On a tiny 6 V motor that turns at up to 49,500 rpm and stalls at 0.85 mN m, this pinion drives the first wheel of a servo's gear train. The motor's shaft is 0.8 mm across with a flat 0.25 mm from its axis, 1 mm long above a step; the wheel has 38 teeth of module 0.15, shifted by -0.25 module, stands 3.75 mm away and covers heights from 0.1 to 0.6 mm above that step. The rotor's bearings must not take a pressing force, the shop's finest hob is module 0.3 and its smallest reamer 2 mm, and 10,000 pinions are needed a year.

Centre distance and wheel fix the teeth: 2 × 3.75 / 0.15 − 38 = 12. A positive shift of 0.25 module balances the wheel's and thickens the small pinion's teeth at the root.

Module 0.15 is below the shop's hobs, so the pinion is moulded in metal powder and sintered, with its flatted bore cored in the same mould. The bore is too small to ream and is broached to 0.82 mm. That is a slip fit of 0.02 mm: the pinion slides down the flat to the step and is bonded there, with no force on the rotor. The flat carries the torque.

At stall the teeth see 0.85 / 0.9 = 0.94 N, so the steel, 16MnCr5, stays soft. The pinion is 1 mm long, which uses the whole flat and covers the wheel's face with room at both ends.

The model, in CadQuery:

```python
"""Motor pinion. It slips on the flat of the motor's shaft, down to the step, and is bonded there: the rotor bears no press.

Z runs along the shaft from the deepest face of the servo's base; the step lies at 13.25."""

import math
import cadquery as cq

HEIGHT = 18
DECK = 13.2
MODULE, TEETH = 0.15, 12
PRESSURE_ANGLE, ADDENDUM, DEDENDUM, THINNING = 20, 1, 1.35, 0.01
SHIFT = 0.25  # of the pinions: no undercut, and tips about 0.4 module wide
END_PLAY = 0.05
STOCK = 0.02  # a moulded blank's bore is that much smaller a side than the shaft, which leaves 0.03 a side to broach
PILOT_PLAY = 0.02
PINION_LONG = 1
MOTOR_SHAFT_D = 0.8
MOTOR_FLAT = 0.25


def level(z):
    return cq.Workplane("XY", origin=(0, 0, z))


def polar(radius, degrees):
    return radius * math.cos(math.radians(degrees)), radius * math.sin(math.radians(degrees))


def flatted_outline(plane, d, flat, grow=0):
    """A shaft with a flat toward +X."""
    r, x = d / 2 + grow, flat + grow
    y = math.sqrt(r**2 - x**2)
    return plane.moveTo(x, -y).lineTo(x, y).threePointArc((-r, 0), (x, -y)).close()


def gear_outline(plane, module, teeth, shift):
    """Involute teeth with round roots; the first stands on +X."""
    pressure = math.radians(PRESSURE_ANGLE)
    pitch_r = module * teeth / 2
    base_r, tip_r, root_r = pitch_r * math.cos(pressure), pitch_r + module * (ADDENDUM + shift), pitch_r - module * (DEDENDUM - shift)
    foot_r = root_r + module / 4
    flank_r = max(base_r, foot_r)
    thickness = module * (math.pi / 2 + 2 * shift * math.tan(pressure)) - THINNING

    def half(radius):
        roll = math.acos(min(base_r / radius, 1))
        return math.degrees(thickness / (2 * pitch_r) + math.tan(pressure) - pressure - math.tan(roll) + roll)

    middle_r, step = (flank_r + tip_r) / 2, 360 / teeth
    outline = plane.moveTo(*polar(foot_r, -half(foot_r)))
    for at in (k * step for k in range(teeth)):
        if flank_r > foot_r:
            outline = outline.lineTo(*polar(flank_r, at - half(flank_r)))
        outline = (
            outline.threePointArc(polar(middle_r, at - half(middle_r)), polar(tip_r, at - half(tip_r)))
            .lineTo(*polar(tip_r, at + half(tip_r)))
            .threePointArc(polar(middle_r, at + half(middle_r)), polar(flank_r, at + half(flank_r)))
        )
        if flank_r > foot_r:
            outline = outline.lineTo(*polar(foot_r, at + half(foot_r)))
        outline = outline.threePointArc(polar(root_r, at + step / 2), polar(foot_r, at + step - half(foot_r)))
    return outline.close()


blank = False

bore = flatted_outline(level(0), MOTOR_SHAFT_D, MOTOR_FLAT, -STOCK if blank else PILOT_PLAY / 2).extrude(HEIGHT)
pinion = gear_outline(level(DECK + END_PLAY), MODULE, TEETH, SHIFT).extrude(PINION_LONG).cut(bore)

result = pinion
```
